Background: the elbow housing of a welding robot is open at the top for fitting its harness. A wire feeder stands above on a rail, which rests on this part.

Requirements, with x forward from the elbow's axis and y from the middle:
1. Cover an opening from x = −76 to 112 and y = ±42. From x = −64 to 10 a recess in the rim, 6 mm deep for a bracket and its screws, widens it to y = 53 on one side. The aluminium rim round it ends at x = 154 and y = ±66, and at the back, where the casting is rounded, at x = −112 in the middle and −110 near the corners.
2. Use the rim's tapped holes: six M4 at x = −104, 20 and 144, y = ±56.
3. Let four M8 rail screws through to the rim at x = −88 and 128, y = ±26. The rail is 100 mm wide and is clamped down hard.
4. Leave the M4 heads, with 8 mm washers, reachable with the rail in place.
5. Keep out spatter and dust. The arm lifts every gram.

Volume: 400 a year.

The rail's screws squeeze this plate against the rim, so it must be flat and solid there, and stiff enough to span 84 mm, and 95 mm at the recess, without drumming. I take 3 mm sheet.

In 5052-H32 it weighs about 261 × 124 × 3 mm × 2.7 g/cm³ = 0.26 kg. Steel of that thickness would be 0.76 kg, all of it lifted by the shoulder. The alloy also matches the aluminium rim, so damp between them does little harm.

The plate is laser-cut in one pass with no bends. It runs from x = −109 to 152 and y = ±62, so it stops 2 mm inside the rim in front and 4 mm at the sides. At the back it stops 3 mm inside in the middle and 1 mm near the corners, where an edge at x = −111 would stick out by up to 0.7 mm. That still leaves 1 mm beyond the washers. The corners are 5 mm.

Six 4.5 mm holes take the M4 screws. Their 8 mm washers reach in to y = 52, which is 2 mm outside the rail. Four 9 mm holes pass the M8 screws.

CAD program (CadQuery, mm):

```python
"""Elbow lid."""

import cadquery as cq

CLEARANCE = {3: 3.4, 4: 4.5, 5: 5.5, 6: 6.6, 8: 9, 10: 11, 16: 18}


def grid(us, vs):
    return [(u, v) for u in us for v in vs]


PLATE = 3
ELBOW_HALF = 66
ELBOW_BACK = -114
ELBOW_FRONT = 154
ELBOW_LID_TAPS = grid((-104, 20, 144), (-56, 56)), 4
RAIL_TAPS = grid((-88, 128), (-26, 26)), 8


def passing(taps):
    spots, d = taps
    return spots, CLEARANCE[d]


def flat(u0, u1, v0, v1, r, thickness, holes):
    """A flat plate on z = 0 with round holes (spots, d)."""
    plate = (
        cq.Workplane("XY")
        .box(u1 - u0, v1 - v0, thickness, centered=False)
        .translate((u0, v0, 0))
        .edges("|Z")
        .fillet(r)
    )
    for spots, d in holes:
        plate = plate.faces(">Z").workplane(origin=(0, 0, 0)).pushPoints(spots).hole(d)
    return plate


# The casting is rounded at the back, so the plate stops further in there.
result = flat(
    ELBOW_BACK + 5, ELBOW_FRONT - 2, 4 - ELBOW_HALF, ELBOW_HALF - 4, 5,
    PLATE,
    [passing(ELBOW_LID_TAPS), passing(RAIL_TAPS)],
)
```
